In a 50 mm water valve, a loose disc closes on a renewable ring, which also has to guide the disc. Take the face in the iron body on which the ring rests as datum. Below it is an M68 x 2 thread 14 mm deep; above it the only way in is a neck clear to 75 mm, so the ring must be driven from above, at 120 N m. The disc has a 45° cone from 52 mm diameter, at +4 mm when shut, to 64 mm at +10 mm. Its 11.75 mm pin reaches −40 mm when shut and −25 mm when lifted, and must stay guided throughout. The stem presses the disc down with up to 11 kN. Water passes upward through the ring and needs at least 1,770 mm² of free area. Make 1,500 a year.

Phosphor bronze resists the water and takes a ground face. The ring is sand cast, because ports and driving slots would be slow to cut from solid.

The sealing cone is only 1 mm wide radially, from 58 to 60 mm diameter. Its projected area is 185 mm², so 11 kN presses it with 59 MPa.

Three ribs, 4.5 mm thick, hold a 19 mm hub with a 12 mm guide bore 18 mm long. The hub ends at −20 mm, so the lifted pin still passes right through it. The ports keep π/4 × (57² − 19²) − 3 × 4.5 × 19 = 2,010 mm², or about 1,990 after rounding.

The shoulder is 74 mm across to pass the neck. Six slots, 10 mm wide and 4 mm deep, take the key. They stop at 65 mm diameter, clear of the cone. A relief above the thread lets the shoulder seat fully.

CAD program (CadQuery, mm):

```python
"""Seat."""

import cadquery as cq

DECK_BOTTOM = -10
SEAT_Z = 4
CORE_ROUND = 3
EDGE = 2
DRAFT = 2
BREAK, THREAD_BREAK = 1, 1.5  # chamfers on turned edges
SEAT_D = 68
SEAT_RELIEF_D = 65
SEAT_RELIEF_W = 4
SHOULDER_D, SHOULDER_H = 74, 8  # passes through the neck
THROAT, SEAT_MOUTH = 58, 60  # the lapped 45 degree cone lies between them
SLOTS, SLOT_W, SLOT_DEPTH, SLOT_ROOT_D, SLOT_ROUND = 6, 10, 4, 65, 1.5  # for the castellated key that screws the seat in
GUIDE_D, GUIDE_BORE, GUIDE_BOTTOM, GUIDE_TOP = 19, 12, -20, -2
PORTS_D, SEAT_RIBS, SEAT_RIB_T = 57, 3, 4.5  # the ports together have the area of the pipe's bore
SEAT_BOTTOM = DECK_BOTTOM - SEAT_Z
SEAT_UNDER = [(GUIDE_D / 2 - BREAK, GUIDE_BOTTOM), (PORTS_D / 2 + BREAK, SEAT_BOTTOM)]
SEAT_THREAD = [(SEAT_D / 2 - THREAD_BREAK, SEAT_BOTTOM), (SEAT_D / 2, SEAT_BOTTOM + THREAD_BREAK), (SEAT_D / 2, -SEAT_RELIEF_W),
               (SEAT_RELIEF_D / 2, -SEAT_RELIEF_W), (SEAT_RELIEF_D / 2, 0)]  # M68 x 2
SEAT_SHOULDER = [(SHOULDER_D / 2, 0), (SHOULDER_D / 2, SHOULDER_H - BREAK), (SHOULDER_D / 2 - BREAK, SHOULDER_H)]
SEAT_CONE = [(SEAT_MOUTH / 2, SHOULDER_H), (THROAT / 2, SHOULDER_H - (SEAT_MOUTH - THROAT) / 2)]


def seat_ports():
    """The openings between the seat's ribs, which widen downward."""
    plan = (
        cq.Sketch()
        .circle(PORTS_D / 2)
        .circle(GUIDE_D / 2, mode="s")
        .parray(PORTS_D / 4, 0, 360, SEAT_RIBS)
        .rect(PORTS_D / 2 + EDGE, SEAT_RIB_T, mode="s")
        .reset()
        .vertices()
        .fillet(CORE_ROUND)
    )
    return (
        cq.Workplane("XY", origin=(0, 0, GUIDE_TOP))
        .placeSketch(plan)
        .extrude(GUIDE_BOTTOM, taper=-DRAFT)
        .rotate((0, 0, 0), (0, 0, 1), 90)
    )


def seat_slots():
    """Notches cast in the shoulder's rim, outside the sealing cone."""
    plan = (
        cq.Sketch()
        .parray((SLOT_ROOT_D + SLOT_W) / 2, 30, 360, SLOTS)
        .rect(SLOT_W, SLOT_W)
        .reset()
        .vertices()
        .fillet(SLOT_ROUND)
    )
    return (
        cq.Workplane("XY", origin=(0, 0, SHOULDER_H - SLOT_DEPTH))
        .placeSketch(plan)
        .extrude(SHOULDER_H, taper=-DRAFT)
    )


seat = (
    cq.Workplane("XZ")
    .polyline([(GUIDE_BORE / 2, GUIDE_BOTTOM), *SEAT_UNDER, *SEAT_THREAD, *SEAT_SHOULDER, *SEAT_CONE,
               (THROAT / 2, GUIDE_TOP), (GUIDE_BORE / 2, GUIDE_TOP)])
    .close()
    .revolve(360, (0, 0, 0), (0, 1, 0))
    .cut(seat_ports())
    .cut(seat_slots())
)

result = seat
```
